The coloured upper shell of a toy stunt car covers the works and carries the cockpit and canopy. With x from the rear axle and z from the floor, it stands on the chassis at (-22, ±26), z = 60, and (44, ±29.2), z = 40.4, screwed from below. The canopy's screws pass up through it at (-20.3, ±18.3) and (54, 0), and three thin wires to a board in the canopy's fin at (-19, 0), through a 4 mm hole. A cockpit bowl, 44 x 55 mm at the deck, hangs in at x = 27.5. A nose bar is cemented on at (69, ±5), z = 55.3.

Rear tyres of 33.5 mm radius turn about z = 33.5, with inner faces at y = ±39. The front tyres sweep round an axis through (83, 33.5) that dips 15 degrees forward; the shell's front must stay within 38 mm of it. Behind the beam that carries these tyres, a gearbox lies along the same axis and rises into the shell's front: its lamp lobes, 62 mm across, stand 12.4 mm above the axis, and the hump over its motor 14.3 mm. The shell must clear both by 0.3 mm. A circuit board at x = -25 ends at z = 63.5 and needs holding down. A child leans on the canopy with 100 N. 100,000 a year, with a bright metallic finish.

A single ABS moulding gives the large curved surface, and ABS takes vacuum metallising and a tinted lacquer well.

- **Walls:** 1.4 mm, rounded inside under the deck's edge. A load of 100 N midway between the four hollow bosses puts about 25 N on each, and ribs tie the front pair to the flanks.
- **Deck:** it slopes 9 degrees toward the nose, with an opening of 45 x 56 mm for the bowl. Three low pads under it, with clearance holes, pass the canopy's screws.
- **Wheel arches:** of 39.2 mm radius, centred 4 mm behind the axle. At least 1.2 mm remains round the tyre, and flared lips reach just over its inner edge.
- **Front:** it narrows to a tongue over the nose bar, inside the front tyres' sweep. Two 2.4 mm pegs locate the bar.
- **Inside:** two ribs end 0.15 mm above the circuit board and keep it in its slots.

The mould parts along the sill, so the joint line lies on the lower edge and the outside stays clean for coating.

The model, in build123d:

```python
"""Body."""

from functools import cache
from math import acos, cos, exp, hypot, radians, sin, sqrt, tan
from build123d import *

AXLE_Z = 33.5
WHEELBASE = 83
TILT = 15  # the spin axis dips toward the nose; the car has no steering, and changes its course by tumbling
NOSE = Location((WHEELBASE, 0, AXLE_Z), (0, TILT, 0))  # x along the spin axis, y along the beam
WALL, THIN = 1.4, 1.2
DRAFT, DEEP_DRAFT, PIN_DRAFT = 1, 0.6, 0.8
ROUND = WALL / 2
GAP = 0.15  # between mouldings that only meet
PILOT_D = 1.85
CLEAR_D = 2.5
BOSS_D = 4.6
MODULE = 0.5
PINION_T = 8
IDLER_T = 48
SEAM_Z = 39
CORNER_R = 3
FLOOR_Z = 31.5
TOWER, TOWER_Z, POST = (-22, 26), 60, (44, 29.2)  # the four body screws
BOARD_X = -25
BOARD_H = 32
NOSE_FRONT = -7
LOBE_R = 9.5
LOBE_Y = 31
LOBE_H = 12.4
LOBE_X = NOSE_FRONT - LOBE_R
HUMP_R, HUMP_FRONT, HUMP_REAR, HUMP_LEFT, HUMP_RIGHT = 14.3, -14.5, -54.9, 24.8, -9.5
SPIN_Y = MODULE * (PINION_T + IDLER_T) / 2  # motor on the left, lay pin on the right
ARCH_X, ARCH_Z, ARCH_R, FLARE_Y, FLARE_REAR = -4, 31.5, 39.2, 40.4, -24.8
DECK_R, DECK_SLOPE, TAIL_Z, TAIL_SILL = 41.3, 9, 69.7, 64.6
DECK_X, DECK_Z = ARCH_X + DECK_R * sin(radians(DECK_SLOPE)), ARCH_Z + DECK_R * cos(radians(DECK_SLOPE))
SILL_Z, SILL_SLOPE, SILL_END = 39.6, 14, 62
BODY_REAR, BODY_REAR_Y = -29.3, 32.9
BODY_ROWS = [(-10, 33.3, 0, 0, 9), (9, 33.8, 0, 0, 9), (23, 33.9, 0, 0.3, 12), (36, 31.8, 0.3, 3.2, 15), (47, 27.3, 2, 7, 14),
             (55, 20.5, 5, 8.5, 9), (61, 12.7, 8, 7, 7), (65, 6, 10.5, 3.5, 5.5), (68, 0, 12.4, 0, 4.2)]
DOMES, DOME_Y = ((79, 3.1), (67, 2.3), (56.5, 1.5), (47, 1.3)), 36.2  # angle round the arch and radius
BAR_X, BAR_R, BAR_Y, BAR_Z, BAR_EDGE, BAR_PEG = 69.1, 10.3, 31.2, 55.3, 7, (69, 5)
TONGUE, TONGUE_Z, TONGUE_T = [(66, 14.5), (72, 12), (75.5, 9), (78.5, 5.8), (80.3, 3.6), (82, 2.8)], 48.3, 1.3
DECK = Location((DECK_X, 0, DECK_Z), (0, DECK_SLOPE, 0))
SEAT = DECK * Pos(0, 0, THIN)
BOWL_X = 25.5
BOWL_A = 22
BOWL_B = 27
TAIL_SCREW, NOSE_SCREW_X = (-20.3, 18.3), 54  # the canopy's three screws
AERIAL_HOLE_X = -19
SIDES = (-1, 1)
CUT, KEEP = Mode.SUBTRACT, Mode.INTERSECT


def polar(radius, angle):
    return radius * cos(radians(angle)), radius * sin(radians(angle))


def both_sides(half):
    """A closed outline from its left half."""
    return [*((x, -y) for x, y in half if y), *reversed(half)]


def pin(d, z0, z1, at=(0, 0), draft=DRAFT):
    """A round boss or core pin, d across at z0, that narrows toward z1; a negative draft widens it."""
    plane, length = Plane((*at, z0), (1, 0, 0), (0, 0, z1 - z0)), abs(z1 - z0)
    return Solid.make_cone(d / 2, d / 2 - length * tan(radians(draft)), length, plane) if draft else Solid.make_cylinder(d / 2, length, plane)


def pilot(z0, z1, at):
    """The hole that a tapping screw enters at z0."""
    return pin(PILOT_D, z0, z1, at, PIN_DRAFT)


def drafted(outline, z0, z1, inset=0.0, draft=DRAFT):
    """A flat outline, drawn in by inset, as a solid from z0 that narrows toward z1; a negative draft widens it."""
    wire = outline.faces()[0].outer_wire()
    ends = [(wire.offset_2d(-k, Kind.INTERSECTION) if k else wire).moved(Pos(0, 0, z)) for z, k in ((z0, inset), (z1, inset + abs(z1 - z0) * tan(radians(draft))))]
    return Solid.make_loft(ends, ruled=True) if draft else Solid.extrude(Face(ends[0]), (0, 0, z1 - z0))


def outline(points, radius=0):
    """A polygon with rounded corners; a third number gives a corner a radius of its own."""
    corners, arcs = [Vector(*p[:2]) for p in points], []
    for k, (corner, point) in enumerate(zip(corners, points)):
        r = point[2] if len(point) > 2 else radius
        back, ahead = ((corners[j % len(corners)] - corner).normalized() for j in (k - 1, k + 1))
        half = acos(back.dot(ahead)) / 2
        arcs.append((corner + back * (r / tan(half)), corner + (back + ahead).normalized() * (r / sin(half) - r), corner + ahead * (r / tan(half))))
    edges = []
    for arc, after in zip(arcs, arcs[1:] + arcs[:1]):
        if arc[0] != arc[2]:
            edges.append(Edge.make_three_point_arc(*arc))
        edges.append(Edge.make_line(arc[2], after[0]))
    return Face(Wire(edges))


def rib(x0, x1, y0, y1, z0, z1, draft=DRAFT):
    """A rib or pad with its root at z0."""
    (x0, x1), (y0, y1), lean = sorted((x0, x1)), sorted((y0, y1)), abs(z1 - z0) * tan(radians(draft))
    ends = [Wire.make_polygon([(x0 + k, y0 + k, z), (x1 - k, y0 + k, z), (x1 - k, y1 - k, z), (x0 + k, y1 - k, z)]) for z, k in ((z0, 0), (z1, lean))]
    return Solid.make_loft(ends, ruled=True)


def corners(solid, hollow=False):
    """The sharp edges of a solid: its ridges, or its hollow corners."""
    normals = {}
    for face in solid.faces():
        for edge in face.edges():
            normals.setdefault(edge, []).append(face.normal_at(edge @ 0.5))
    return [edge for edge, (a, b) in normals.items() if a.get_angle(b) > 20 and solid.is_inside(edge @ 0.5 + (a - b).normalized() * 0.05) == hollow]


def under(place):
    """All that lies under the XY plane of a place."""
    return Solid.make_box(400, 400, 200, Plane((-200, -200, -200))).moved(place)


def across(points, half=60):
    """A side view, x and z, drawn out across the car."""
    return Solid.extrude(Face(Wire.make_polygon([(x, -half, z) for x, z in points])), (0, 2 * half, 0))


def seat_z(x, place=SEAT):
    return place.position.Z - (x - place.position.X) * tan(radians(DECK_SLOPE))


def on(place, *point):
    return tuple((place * Pos(*point)).position)


def capsule(radius, height, at):
    """An upright boss with a domed top; at is the middle of its foot."""
    r = radius - max(height - radius, 0) * tan(radians(2))
    with BuildPart() as boss:
        with BuildSketch(Plane.XZ):
            with BuildLine():
                dome = CenterArc((0, height - r), r, 3, 82)
                Polyline(dome @ 1, (0, (dome @ 1).Y), (0, 0), (radius + 0.01, 0), dome @ 0)
            make_face()
        revolve(axis=Axis.Z)
    return boss.part.moved(Pos(*at) * Rot(0, 0, 180))


def nose_lobes(wall):
    with BuildSketch() as lobes:
        with Locations((LOBE_X, 0)):
            SlotOverall(2 * LOBE_Y, 2 * LOBE_R, rotation=90)
    return drafted(lobes.sketch, 0, LOBE_H - wall, wall)


def nose_arch(wall):
    with BuildPart() as arch:
        with BuildSketch(Plane.YZ.offset(HUMP_FRONT + 1)):
            with Locations((SPIN_Y / 2, 0)):
                SlotCenterToCenter(SPIN_Y, 2 * (HUMP_R - wall))
        extrude(amount=HUMP_REAR - HUMP_FRONT - 2)
    return arch.part


def nose_hump(wall):
    plan = outline([(HUMP_FRONT, -HUMP_R - 1), (HUMP_FRONT, HUMP_LEFT), (HUMP_REAR, HUMP_LEFT), (HUMP_REAR, HUMP_RIGHT),
                    (LOBE_X - 7.5, HUMP_RIGHT), (LOBE_X - 7.5, -HUMP_R - 1)])
    return nose_arch(wall) & drafted(plan, 0, HUMP_R + 1, wall)


@cache
def nose_body(wall=0.0):
    """The lamp lobes and the hump over motor and idler, above the seam; with a wall, the room inside."""
    with BuildPart() as body:
        add(nose_hump(wall))
        add(nose_lobes(wall))
    return body.part


@cache
def below_sill(drop=0.0):
    """All that lies under the body's lower edge: tail, wheel arch and rising sill."""
    r, tail, sill = ARCH_R - drop, TAIL_SILL - drop, SILL_Z - drop
    start, foot = (ARCH_X - sqrt(r**2 - (tail - ARCH_Z) ** 2), tail), (ARCH_X + sqrt(r**2 - (sill - ARCH_Z) ** 2), sill)
    with BuildPart() as part:
        with BuildSketch(Plane.XZ):
            with BuildLine():
                ThreePointArc(start, (ARCH_X, ARCH_Z + r), foot)
                rise = sill + (SILL_END - foot[0]) * tan(radians(SILL_SLOPE))
                Polyline(foot, (SILL_END, rise), (SILL_END + 8, BAR_Z - 6), (120, BAR_Z - 6), (120, 0), (-70, 0), (-70, tail), start)
            make_face()
        extrude(amount=80, both=True)
    return part.part


def body_section(depth, wall):
    """The body's outline at a depth under the deck; with a wall, that of the room inside."""
    lean = depth * tan(radians(1.2))
    plan = [(BODY_REAR + CORNER_R, BODY_REAR_Y), *((x + dx * (1 - exp(-depth / run)), y + dy * (1 - exp(-depth / run))) for x, y, dx, dy, run in BODY_ROWS)]
    half = [(BODY_REAR + CORNER_R, BODY_REAR_Y + lean - wall)]
    for k, (x, y, dx, dy, run) in enumerate(BODY_ROWS, 1):
        out = Vector(plan[k - 1][1] - plan[k + 1][1], plan[k + 1][0] - plan[k - 1][0]).normalized() if y else Vector(1, 0)
        slope = (out.X * dx + out.Y * dy) * exp(-depth / run) / run
        shift = lean * bool(y) - wall * hypot(1 if y else 1.2, slope)
        half.append((plan[k][0] + out.X * shift, plan[k][1] + out.Y * shift))
    spot = lambda x, y: Vector(x, y, seat_z(x, DECK) - depth)
    r, (cx, cy), edges = CORNER_R + lean - wall, (BODY_REAR + CORNER_R, BODY_REAR_Y - CORNER_R), []
    for side in SIDES:
        edges.append(Edge.make_three_point_arc(*(spot(cx + polar(r, a)[0], side * (cy + polar(r, a)[1])) for a in (180, 135, 90))))
        edges.append(Edge.make_spline([spot(x, side * y) for x, y in half], parameters=[0, 16, 35, 49, 62, 75, 87, 98, 107, 114]))
    return Wire([Edge.make_line(spot(cx - r, cy), spot(cx - r, -cy)), *edges])


@cache
def below_deck(drop=0.0):
    """All that lies under the body's top: level tail, the crest over the arch, and the sloping deck."""
    r, tail = DECK_R - drop, TAIL_Z - drop
    start, crest = (ARCH_X - sqrt(r**2 - (tail - ARCH_Z) ** 2), tail), (ARCH_X + polar(r, 90 - DECK_SLOPE)[0], ARCH_Z + polar(r, 90 - DECK_SLOPE)[1])
    with BuildPart() as part:
        with BuildSketch(Plane.XZ):
            with BuildLine():
                ThreePointArc(start, (ARCH_X, ARCH_Z + r), crest)
                Polyline(crest, (110, crest[1] - (110 - crest[0]) * tan(radians(DECK_SLOPE))), (110, 0), (-60, 0), (-60, tail), start)
            make_face()
        extrude(amount=70, both=True)
    return part.part


@cache
def body_loft(wall=0.0):
    with BuildPart() as part:
        add(Solid.make_loft([body_section(depth, wall) for depth in (-0.5, 1, 3, 5.5, 8.5, 12, 16, 21, 26, 31, 36)]))
        add(below_deck(wall), mode=KEEP)
    return part.part


@cache
def bar_body(wall=0.0):
    """The nose bar as a solid loaf; with a wall, the room under it."""
    with BuildSketch() as plan:
        with Locations((BAR_X, 0)):
            SlotOverall(2 * (BAR_Y - wall) + 0.4, 2 * (BAR_R - wall) + 0.4, rotation=90)
    with BuildPart() as bar:
        add(drafted(plan.sketch, BAR_Z - 15, BAR_Z - wall, draft=1.5))
        fillet(bar.edges().group_by(Axis.Z)[-1], BAR_EDGE - wall)
    return bar.part


def oval(x, along, wide, z=0.0):
    """A level ellipse on the car's centre line, by its half axes."""
    return Face(Wire([Edge.make_ellipse(wide, along, Plane((x, 0, z), (0, 1, 0), (0, 0, 1)))]))


def arch_flare():
    with BuildPart() as flare:
        with BuildSketch(Plane((ARCH_X, 0, ARCH_Z), (1, 0, 0), (0, 0, 1))):
            with BuildLine():
                Polyline((ARCH_R + 3.6, BODY_REAR_Y - 0.6), (ARCH_R - 0.5, BODY_REAR_Y - 0.6), (ARCH_R - 0.5, FLARE_Y + 0.15), (ARCH_R + 0.9, FLARE_Y - 0.25))
                RadiusArc((ARCH_R + 0.9, FLARE_Y - 0.25), (ARCH_R + 1.9, FLARE_Y - 1.3), 1.4)
                Line((ARCH_R + 1.9, FLARE_Y - 1.3), (ARCH_R + 1.6, FLARE_Y - 2))
                RadiusArc((ARCH_R + 1.6, FLARE_Y - 2), (ARCH_R + 3.6, BODY_REAR_Y - 0.6), -12)
            make_face()
        revolve(axis=Axis((ARCH_X, 0, ARCH_Z), (0, -1, 0)), revolution_arc=135)
        add(across([(FLARE_REAR - 0.5, 50), (FLARE_REAR + 1.2, 80), (-50, 80), (-50, 50)]), mode=CUT)
        add(below_deck(0.1), mode=KEEP)
    return flare.part


def nose_clearance():
    """What the nose bar and the lamp lobes take out of the body."""
    return [bar_body(-GAP), nose_body(-0.3).moved(NOSE)]


NOSE_PAD_Z = seat_z(NOSE_SCREW_X, DECK) - 2.4

flare = arch_flare()
with BuildPart(mode=Mode.PRIVATE) as room:
    add(body_loft(WALL))
    fillet([edge for edge in corners(room.part) if edge.center().Z > seat_z(edge.center().X, DECK) - 9], ROUND)  # under the deck's edge
    for side in SIDES:
        add(pin(BOSS_D, TOWER_Z, TAIL_Z, (TOWER[0], side * TOWER[1]), -DRAFT), mode=CUT)
        add(pin(BOSS_D, SEAM_Z + WALL, TAIL_Z, (POST[0], side * POST[1]), -PIN_DRAFT), mode=CUT)
        add(rib(POST[0] - 0.6, POST[0] + 0.6, side * POST[1], side * 40, SILL_Z + 3.2, TAIL_Z, -DEEP_DRAFT), mode=CUT)
        add(pin(5.6, TAIL_Z - WALL - 0.3, TAIL_Z + 2, (TAIL_SCREW[0], side * TAIL_SCREW[1]), -DRAFT), mode=CUT)
        add(pin(4, BAR_Z, TAIL_Z, (BAR_PEG[0], side * BAR_PEG[1]), -DRAFT), mode=CUT)
        add(rib(BOARD_X - 1.5, BOARD_X + 3, side * 11.4, side * 12.6, FLOOR_Z + BOARD_H + 0.15, TAIL_Z, -DRAFT), mode=CUT)  # holds the receiver board down
    add(pin(5.6, NOSE_PAD_Z, TAIL_Z, (NOSE_SCREW_X, 0), -DRAFT), mode=CUT)
with BuildPart() as body:
    add(body_loft())
    add([flare, flare.mirror(Plane.XZ)])
    for angle, r in DOMES:
        dx, dz = polar(ARCH_R + 2.1 - 0.25 * r, angle)
        add([capsule(r, r + 2, (ARCH_X + dx, side * DOME_Y, ARCH_Z + dz - 2)) for side in SIDES])
    add(below_sill(), mode=CUT)
    add([pin(BOSS_D, SEAM_Z + WALL, SILL_Z + 4, (POST[0], side * POST[1]), -PIN_DRAFT) for side in SIDES])
    add([pin(BOSS_D, TOWER_Z, TAIL_Z - 1, (TOWER[0], side * TOWER[1]), -DRAFT) for side in SIDES])
    add([rib(BOARD_X - 1.5, BOARD_X + 3, side * 11.4, side * 12.6, FLOOR_Z + BOARD_H + 0.15, TAIL_Z - 1, -DRAFT) for side in SIDES])
    add(bar_body(-TONGUE_T) & drafted(outline(both_sides(TONGUE)), TONGUE_Z, BAR_Z + 3))  # the tongue that hangs over the bar
    add(room.part, mode=CUT)
    add(nose_clearance(), mode=CUT)
    add([pin(2.4, BAR_Z + 1, BAR_Z - 2.2, (BAR_PEG[0], side * BAR_PEG[1]), 0) for side in SIDES])
    opening = oval(on(SEAT, BOWL_X, 0, -2)[0], BOWL_A + 0.7, BOWL_B + 1)  # for the cockpit's bowl
    add(drafted(opening, 60, 80, draft=0) - under(DECK * Pos(0, 0, -WALL - 0.2)), mode=CUT)
    for side in SIDES:
        add([pilot(TOWER_Z, TAIL_Z - 1, (TOWER[0], side * TOWER[1])), pilot(SEAM_Z + WALL, SEAM_Z + 11, (POST[0], side * POST[1]))], mode=CUT)
        add(pin(CLEAR_D, TAIL_Z - 3, TAIL_Z + 2, (TAIL_SCREW[0], side * TAIL_SCREW[1]), 0), mode=CUT)
    add([pin(CLEAR_D, NOSE_PAD_Z - 1, TAIL_Z, (NOSE_SCREW_X, 0), 0), pin(4, TAIL_Z - 3, TAIL_Z + 4, (AERIAL_HOLE_X, 0), 0)], mode=CUT)

result = body.part
```
